Two of these upright plates, 260 mm apart inside, form a cart's caster beam, which rocks 1° each way; 120 a year. Positions are (sideways from the pivot, height above the floor), in mm. A 110 mm pivot boss passes through at (0, 180). Swivel bearings sit on seats between the plates, from 530 to 800 on both sides, 365 to 390 high. Each swivel, at 665, takes 26 kN (30 when its wheels lie inboard) from wheels whose contact lies up to 140 mm away in any direction. The wheels swing below: 300 mm across, 159 wide as a pair, axle at height 150. The fork's top, at 333, sweeps a 165 mm radius. Overhead are the deck at 442 and, within 280 of the pivot, a pad at 332. A 25 mm plate on the web's middle must stay below that pad. Floor clearance is at least 50.

The plate must dip under the pad and rise over the wheels. I plasma cut it from 25 mm plate in one piece with a dropped middle.

The middle spans heights 62 to 297, which leaves 10 mm between the plate on top and the pad. The arms span 340 to 415: 7 mm over the fork, and 27 under the deck, of which rocking takes 14 at the tip. The inner flank clears the swinging wheels by about 19 mm at axle height.

The weak section is the 75 mm arm at 553, where the radius under it ends. With the wheels at 45°, one web takes 85 % of 26 kN at a 211 mm arm: 4.7 kN m on 23.4 cm³, or 200 MPa. S235 would leave little in hand, so it is S355.

This load pulls on the inside corner under each arm, at (540, 340). A sharp notch would about double the 210 MPa there, to over 400 against the 345 at which S355 yields, and repeated laden turns could crack it. So both corners have a 20 mm radius, which still clears the fork by 10 mm. It raises the 200 MPa only about 1.4 times, to 280. A clean cut edge that bears 125 MPa two million times bears this for 2,000,000 × (125/280)³, or about 180,000 laden turns.

The boss hole is 111 mm, 1 mm over the boss.

The part in CadQuery (millimetres):

```python
"""Beam web. x runs across the cart, y is the height over the floor."""

import cadquery as cq

PLATE = 25
PIVOT_Z = 180
BEAM_END = 800
BEAM_TOP = 415
BEAM_WAIST = 297
BEAM_BELLY = ((140, 62), (375, 150), (398, 220), (448, 275), (528, 312), (540, 340))  # as deep as the swinging casters allow
BEAM_SLOPE = (312, 345)
BEAM_FILLET = 20  # under each arm, where the load pulls on the inside corner
BOSS_D = 110


def mirrored(half):
    """A closed outline from its right half."""
    return [*half, *[(-x, y) for x, y in reversed(half)]]


half = [*BEAM_BELLY, (BEAM_END, BEAM_BELLY[-1][1]), (BEAM_END, BEAM_TOP), (BEAM_SLOPE[1], BEAM_TOP), (BEAM_SLOPE[0], BEAM_WAIST)]

result = (
    cq.Workplane("XY")
    .polyline(mirrored(half))
    .close()
    .extrude(PLATE)
    .edges("|Z")
    .filter(lambda e: abs(abs(e.Center().x) - BEAM_BELLY[-1][0]) < 1e-3)
    .fillet(BEAM_FILLET)
    .faces(">Z")
    .workplane(origin=(0, PIVOT_Z, 0))
    .hole(BOSS_D + 1)
)
```
